In a tagging gun, the trigger drives a lever through a slot. We want rolling contact there instead of a pin scraping along the slot's walls.

The part turns on a 3 mm steel pin fixed across the trigger, whose walls are 10.4 mm apart at that place. The lever's slot is 7.2 mm wide. It is cut through two cheeks that measure 7.4 mm over their outsides and about 3.6 mm between their insides, so the middle of the slot's walls is open. Both cheeks must bear on the part.

Each squeeze runs it 27 mm up the slot and back. When a fastener jams, it carries 130 N. It is greased at assembly and works indoors. We need 200,000 a year.

The pin, slot and trigger set the envelope, so the choices left are material, play and where the mould parts. Acetal runs well on the steel pin and is easily moulded in many cavities.

The roller is 7 mm in diameter, 0.2 mm under the slot, with a 3.15 mm bore. At 10 mm long it spans both cheeks and keeps 0.2 mm from each trigger wall. Over that length, 130 N puts only 130 / (3 x 10) = 4.3 MPa on the pin.

The mould parts round the roller's middle. Any flash or gate mark there lies in the open space between the cheeks and touches nothing. The outside is drafted from that line, 7.06 mm at the middle and 6.94 mm at the ends. Chamfers of 0.3 mm at both ends help it onto the pin and into the slot.

CAD program (CadQuery, mm):

```python
"""Roller."""

import cadquery as cq

FIT = 0.15
PIN_RUN = 3 + FIT
PIN_CHAMFER = 0.3
ROLLER_D = 7
ROLLER_L = 10

r, bore, end = ROLLER_D / 2, PIN_RUN / 2, ROLLER_L / 2
result = (
    cq.Workplane("XZ")  # drafted from its middle, where it is parted
    .polyline([(bore, -end), (r - 0.03, -end), (r + 0.03, 0), (r - 0.03, end), (bore, end)])
    .close()
    .revolve(360, (0, 0, 0), (0, 1, 0))
    .faces("|Z")
    .edges("%CIRCLE")
    .chamfer(PIN_CHAMFER)
)
```
